Task: keep a ball rail wetted with oil as a slide runs along it.

- The part stands upright in a 2 mm gap between two guide blocks 40 wide, under a carriage whose flat underside is 14 above the rail's seat.
- The rail is 24 wide and 8.5 high. Its ball tracks lie in the flanks, between 3.8 and 6.8 above the seat.
- The body's floor beside the rail is 1.5 above the seat and must not be touched.
- Oil arrives from a 2 mm hole in the carriage's underside, over the rail's middle.
- It must touch the rail lightly and add little drag, at up to 1.5 m/s.
- Nothing may be needed to fasten it.
- 400 a year.

Felt soaks up oil and gives it off slowly, and a flat strip of it is simply die-cut.

The thickness is the gap's own 2 mm, so the blocks hold the piece and it needs no fastening. It is 38 mm wide, 1 mm inside the blocks on each side.

Its upper edge lies against the carriage, right under the oil hole. A notch fits over the rail, cut 0.3 mm tight on the top and on each flank for a light, steady touch.

The legs are 7.3 mm wide and make the piece 10.5 mm high. They end 3.5 mm above the rail's seat. That is just past the lower edge of the ball tracks, so the felt wets both edges of each track and the oil creeps in from there. 2 mm still remains to the body's floor.

The model, in OpenSCAD:

```openscad
// Wiper felt. Its upper edge lies along x; its notch is cut a little into the rail that it presses on.

$fn = 96;

RAIL_W = 24;
RAIL_H = 8.5;
BLOCK_H = 14;
// an oiled felt between the blocks
FELT_T = 2;
FELT_W = 38;
FELT_H = 10.5;
FELT_PRESS = 0.3;

notch_w = RAIL_W - 2 * FELT_PRESS;

linear_extrude(FELT_T)
    difference() {
        translate([-FELT_W / 2, -FELT_H])
            square([FELT_W, FELT_H]);
        translate([-notch_w / 2, RAIL_H - BLOCK_H - FELT_PRESS - FELT_H])
            square([notch_w, FELT_H]);
    }
```
